Design the grip by which a full pipette stand is carried, spun and unlocked. Your datum is the shoulder of the neck it sits on.

The neck is 16 mm across at the shoulder. From there a tongue, 12.9 mm in diameter and slightly tapered, rises 20 mm. It has a floor at height 16, and above the floor a wall 1.5 mm thick, 9.3 mm inside, with four slots 1.3 mm wide and 4 mm deep. A 3.5 mm screw for plastics comes up through the floor and stands 10.5 mm above it.

The hand pulls up with 60 N, possibly at one edge, pushes down with 25 N and twists with 1 N m. Fingers must get underneath; the holders around it end 10 mm below the datum. The top may reach height 70. It is handled with gloves and wiped with 70% ethanol. We need 3,000 a year.

Fingers go under a disc, so I make it 63 mm across with an 8 mm rim, its top at height 32. That leaves 34 mm between the rim and the holders below. The top is dished 1.5 mm.

It is an ABS moulding from a plain two-plate tool, so everything draws along the axis. The disc is a 3 mm shell, hollow below, with six ribs 1.4 mm thick. The stem is a tube, 16 mm outside and 13 mm inside. A 60 N pull at the rim bends it with 60 × 31.5 = 1,890 N mm over a section modulus of 227 mm³, about 8 MPa.

Inside the stem a 7 mm boss starts at height 16, with a 2.9 mm pilot hole 11.5 mm deep, 1 mm more than the screw reaches. Four ribs, 1.2 mm thick, join it to the stem's wall. Their lower ends drop into the tongue's slots and carry the twist: 45 N each on 1.5 × 4 mm, about 8 MPa.

CAD program (FreeCAD, mm):

```python
"""Handle."""

import math
import FreeCAD as App
import Part
from FreeCAD import Vector

PLACES = 6
HEIGHT = 312
WALL = 2.5
DRAFT = 1
LONG_DRAFT = 0.6  # stem, boss, pilot hole and keys lean by this
PLAY = 0.15  # a side, between the screw and the pilot hole's mouth
BREAK = 0.3  # chamfer at seams
EDGE = 0.6  # radius of moulded edges
HANDLE_SCREW_D = 3.5
DISC_T = 3
STEM_T = 1.5
STEM_D = 16
STEM_BORE = STEM_D - 2 * STEM_T
STEM_Z = 280
BOSS_D, BOSS_Z, PILOT_D = 7, 16, 2.9  # the handle's screw boss, above the stem's end
KEYS = 4
KEY_T = 1.2
HANDLE_D, HANDLE_RIM, HANDLE_EDGE = 63, 8, 1
DISH_D, DISH_DEPTH = 56, 1.5
HANDLE_RIB = 1.4
Z = Vector(0, 0, 1)


def tan(degrees):
    return math.tan(math.radians(degrees))


def rounding(before, corner, after, radius):
    """Start, middle and end of the arc that rounds a corner."""
    a = (before - corner).normalize()
    b = (after - corner).normalize()
    half = a.getAngle(b) / 2
    reach = radius / math.tan(half)
    middle = corner + (a + b).normalize() * (radius / math.sin(half) - radius)
    return corner + a * reach, middle, corner + b * reach


def rectangle(x, length, width, z):
    """Wire centred on (x, 0), at height z."""
    l, w = length / 2, width / 2
    return Part.makePolygon([Vector(x - l, -w, z), Vector(x + l, -w, z), Vector(x + l, w, z),
                             Vector(x - l, w, z), Vector(x - l, -w, z)])


def tapered_bar(x, length, width, z, amount, taper):
    """Bar from height z to z + amount, its sides leaning inwards by taper."""
    shrink = 2 * abs(amount) * tan(taper)
    return Part.makeLoft([rectangle(x, length, width, z),
                          rectangle(x, length - shrink, width - shrink, z + amount)], True, True)


def polar(shape, count):
    return [shape.rotated(Vector(0, 0, 0), Z, i * 360 / count) for i in range(count)]


r, stem, bore, dish = HANDLE_D / 2, STEM_D / 2, STEM_BORE / 2, DISH_D / 2
top = HEIGHT - STEM_Z
low, lean, ceiling = top - HANDLE_RIM, HANDLE_RIM * tan(DRAFT), top - DISH_DEPTH - DISC_T
flare, boss = ceiling * tan(LONG_DRAFT), ceiling - BOSS_Z

# half section: x, z and radius of each corner
outline = [
    (0, ceiling, 0),
    (bore - flare, ceiling, EDGE),
    (bore, 0, 0),
    (stem - BREAK, 0, 0),
    (stem + BREAK * tan(LONG_DRAFT), BREAK, 0),
    (stem + flare, ceiling, EDGE),
    (r - WALL - lean, top - DISC_T, EDGE),
    (r - WALL, low, EDGE),
    (r, low, EDGE),
    (r - lean, top, HANDLE_EDGE),
    (dish, top, 0),
]
points = [Vector(x, 0, z) for x, z, radius in outline]
edges = []
start = points[0]
for i in range(1, len(points) - 1):
    radius = outline[i][2]
    if radius:
        a, middle, b = rounding(points[i - 1], points[i], points[i + 1], radius)
        edges.append(Part.LineSegment(start, a).toShape())
        edges.append(Part.Arc(a, middle, b).toShape())
        start = b
    else:
        edges.append(Part.LineSegment(start, points[i]).toShape())
        start = points[i]
edges.append(Part.LineSegment(start, points[-1]).toShape())

# the dish is level at the axis
dish_r = (dish**2 + DISH_DEPTH**2) / (2 * DISH_DEPTH)
bottom = Vector(0, 0, top - DISH_DEPTH)
halfway = Vector(dish / 2, 0, bottom.z + dish_r - math.sqrt(dish_r**2 - (dish / 2) ** 2))
edges.append(Part.Arc(points[-1], halfway, bottom).toShape())
edges.append(Part.LineSegment(bottom, points[0]).toShape())
handle = Part.Face(Part.Wire(edges)).revolve(Vector(0, 0, 0), Z, 360)

# ribs under the disc
rib = tapered_bar((stem + r) / 2 - 1, r - stem, HANDLE_RIB, top - WALL, WALL + 1 - HANDLE_RIM, DRAFT)
handle = handle.multiFuse(polar(rib, PLACES)).removeSplitter()

# keys and screw boss in the stem
key = tapered_bar((BOSS_D + STEM_BORE) / 4, (STEM_BORE - BOSS_D) / 2 + 1, KEY_T, BOSS_Z, boss, -LONG_DRAFT)
handle = handle.multiFuse(polar(key, KEYS)).removeSplitter()
base = Vector(0, 0, BOSS_Z)
handle = handle.fuse(Part.makeCone(BOSS_D / 2, BOSS_D / 2 + boss * tan(LONG_DRAFT), boss, base)).removeSplitter()
handle = handle.cut(Part.makeCone(PILOT_D / 2, PILOT_D / 2 - boss * tan(LONG_DRAFT), boss, base))
handle = handle.cut(Part.makeCone(HANDLE_SCREW_D / 2 + PLAY, PILOT_D / 2 - PLAY, 1, base))

result = handle.removeSplitter()
Part.show(result)
```
